Job: pass a finger's push from the underside of a small home robot to a switch on a circuit board inside. All heights are from the flat seat on the inside of the shell's floor, up being inward.

1. The hole is 5.3 mm wide at the seat, widens outward, and opens on the underside about 2 mm below the seat.
2. The switch's plunger ends 1.7 mm above the seat, on the hole's axis. It moves 0.25 mm and needs 1.6 N.
3. At rest the switch must never be held pressed, whatever the tolerances.
4. The part goes in from inside and can't fall out. It shouldn't stand proud of the underside.
5. Contact pins beside it leave a circle 11 mm wide.
6. Dry rooms, some dust; 100,000 a year.

This is a small plunger that the shell must keep captive. I mould it in ABS, parted and gated at its flange, where no mark shows.

The outer end is 5 mm across, so it slides with 0.15 mm of play to each side. It reaches 1.9 mm below the seat, about level with the underside, and its edge is rounded by 0.4 mm for the finger. A flange 7 mm wide and 1 mm thick rests on the seat and overlaps the hole by 0.85 mm all round, so the button can't drop out.

On the inside a stem of 2.4 mm ends 1.4 mm above the seat. That leaves 0.3 mm to the plunger, so tolerances don't hold the switch down. The full stroke is 0.3 + 0.25 = 0.55 mm.

The model, in build123d:

```python
"""Power button."""

from build123d import *

PLAY = 0.3  # between moulded pieces that only meet
BUTTON_D = 5
BUTTON_Z = 5.4
BUTTON_SEAT_Z = 7.3
BASE_Z = 11.5
SWITCH = (4.2, 3.2, 1.6, 0.9)
UP, DOWN = (Align.CENTER, Align.CENTER, Align.MIN), (Align.CENTER, Align.CENTER, Align.MAX)

reach = BASE_Z - SWITCH[2] - SWITCH[3] - PLAY - BUTTON_SEAT_Z  # no tolerance leaves the switch pressed
with BuildPart() as button:
    Cylinder(BUTTON_D / 2, BUTTON_SEAT_Z - BUTTON_Z, align=DOWN)
    fillet(button.edges().sort_by(Axis.Z)[0], 0.4)
    Cylinder(BUTTON_D / 2 + 1, 1, align=UP)  # the flange that keeps it in
    Cylinder(1.2, reach, align=UP)

result = button.part
```
